Two shafts on a camera robot, steering and pan, each need a cam that works a pair of roller-lever switches, one for each direction. The same cam must serve both shafts. Two are needed a year.

- It hangs under a sprocket whose lower face is 11 mm above the switches' deck, on a 29.96 mm pilot.
- Four M5 x 16 screws on a 45 mm circle come down through 7.7 mm of hub and sprocket. They must hold the whole stack.
- The 4.8 mm rollers work about 3 mm above the deck. Their innermost point is 29.0 mm from the shaft's axis when free, and 35.3 mm at the end of their travel.
- A switch trips at about 34 mm.
- One degree past the working range, the roller is 38.6 degrees from the cam's centre line. It must trip there, and stay tripped for the five degrees to the hard stop.

One symmetrical lobe serves both directions: each flank works one switch. The base circle has a 28.5 mm radius, half a millimetre inside the free roller, so nothing rubs until a ramp reaches it. The lobe has a 35 mm radius, just short of the end of the lever's travel.

The lobe spans 35 degrees each side of its centre line and meets the base circle in straight tangent ramps. At 38.6 degrees the ramp holds the roller's centre at (28.5 + 2.4) / cos 31.9 = 36.4 mm and its innermost point at 34.0 mm, which is just where the switch trips. Beyond it the roller rides onto the lobe and stays pressed.

The cam is 10 mm high, which leaves 1 mm over the deck and covers the rollers' height. It also acts as the nut: the M5 threads run right through, and the screws engage 8.3 mm.

Profile, 30 mm bore and threads are milled in one set-up from 6061, so the lobe lies true to the screw holes.

The model, in CadQuery:

```python
"""Limit cam, drawn from its underside, which lies 1 mm above the switches' deck."""

import math
import cadquery as cq

LEAD_IN = 0.5
PILOT_D = 30
BOLT_CIRCLE = 45
BOLT_D = 5
CAM_H = 10
CAM_R = 28.5
LOBE_R = 35
LOBE_HALF = 35


def polar(radius, angle):
    a = math.radians(angle)
    return radius * math.cos(a), radius * math.sin(a)


def cam_section():
    """A base circle with one lobe on -x, reached by tangent ramps."""
    foot = LOBE_HALF + math.degrees(math.acos(CAM_R / LOBE_R))
    return (
        cq.Workplane("XY")
        .moveTo(*polar(CAM_R, 180 + foot))
        .threePointArc(polar(CAM_R, 0), polar(CAM_R, 180 - foot))
        .lineTo(*polar(LOBE_R, 180 - LOBE_HALF))
        .threePointArc(polar(LOBE_R, 180), polar(LOBE_R, 180 + LOBE_HALF))
        .close()
    )


part = cam_section().extrude(CAM_H)
part = part.faces(">Z").workplane(origin=(0, 0, 0)).hole(PILOT_D)
part = part.faces(">Z").edges("%CIRCLE").edges(cq.selectors.RadiusNthSelector(0)).chamfer(LEAD_IN)
part = (
    part.faces(">Z")
    .workplane(origin=(0, 0, 0))
    .polarArray(BOLT_CIRCLE / 2, 45, 360, 4)
    .hole(BOLT_D)
)

result = part
```
